Each large joint of the arm ends in a plastic cap, and this piece closes the hole in it.

Datum is the cap's flat end face, 111 mm across. The hole is 80.4 mm in diameter and 4.2 mm deep, with a 1.4 mm lead-in. Four flush screw heads sit round it at a radius of 46 mm, and they must be hidden. Inside, connectors stand on a circuit board, so stay within 8 mm below the face.

A fitter must get in without undoing a screw, using only a flat blade. The joint is rated IP54. The outside is seen and touched. We need 3,000 a year.

With no screws allowed, the seal can do the holding. A skirt, 80 mm across, enters the hole and carries a 1.5 mm O-ring in a groove 1 mm deep and 2 mm wide. Between groove floor and hole there is 1.2 mm, so the ring is squeezed by about 20%. Its friction keeps the lid in.

The rim reaches out to 110.2 mm, just inside the cap's edge, and covers the screw heads. It is 3 mm thick and slopes down at the outside. The middle is dished by 4 mm, with a floor of 2.2 mm. The skirt ends 5.3 mm below the face, inside the 8 mm allowed.

An 8 mm wide notch, 0.6 mm high, under the rim takes the blade.

ABS is injection moulded. The groove is an undercut, so the tool needs two slides.

CAD program (FreeCAD, mm):

```python
"""Cap lid. The dished end of a large cap. It hides the cap's screws; an O-ring in its skirt seals and holds it."""

import math

import FreeCAD as App
import Part
from FreeCAD import Vector

LID_T, LID_DISH_R, LID_DISH = 3, 39, 4
LID_BORE_R, LID_SEAL_Z, LID_NOTCH = 40.2, -3, (8, 6, 0.6)


class Large:
    """Sizes of a large joint; the lid uses only top_r, the radius of the cap's end face."""
    top_r = 55.5


LARGE = Large()


def outline(points):
    """A polygon; a third number rounds that corner."""
    corners = [Vector(p[0], 0, p[1]) for p in points]
    edges, starts, ends = [], [], []
    for i, (point, corner) in enumerate(zip(points, corners)):
        start = end = corner
        arc = None
        if len(point) == 3:
            radius = point[2]
            back = (corners[i - 1] - corner).normalize()
            ahead = (corners[(i + 1) % len(corners)] - corner).normalize()
            half = back.getAngle(ahead) / 2
            start = corner + back * (radius / math.tan(half))
            end = corner + ahead * (radius / math.tan(half))
            middle = corner + (back + ahead).normalize() * (radius / math.sin(half) - radius)
            arc = Part.Arc(start, middle, end).toShape()
        if ends:
            edges.append(Part.LineSegment(ends[-1], start).toShape())
        if arc:
            edges.append(arc)
        starts.append(start)
        ends.append(end)
    edges.append(Part.LineSegment(ends[-1], starts[0]).toShape())
    return Part.Face(Part.Wire(edges))


def lid_notch():
    """Where a blade lifts the lid"""
    length, width, height = LID_NOTCH
    return Part.makeBox(length, width, height, Vector(-length / 2, LARGE.top_r - width / 2, 0))


r, dish, floor, skirt = LARGE.top_r - 0.4, LID_DISH_R, LID_T - LID_DISH, LID_BORE_R - 0.2
groove = [(skirt, LID_SEAL_Z + 1), (dish, LID_SEAL_Z + 1), (dish, LID_SEAL_Z - 1), (skirt, LID_SEAL_Z - 1)]
profile = outline([(0, floor), (dish - 5, floor, 5), (dish, LID_T, 2), (r - 2.6, LID_T, 2), (r, 0.8), (r, 0), (skirt, 0, 0.6), *groove,
                   (skirt, -4.9), (skirt - 0.4, -5.3), (dish - 1, -5.3), (dish - 1.1, -0.1, 0.4), (dish - 4.3, floor - 2.2, 5), (0, floor - 2.2)])
part = profile.revolve(Vector(0, 0, 0), Vector(0, 0, 1), 360)

result = part.cut(lid_notch())
Part.show(result)
```
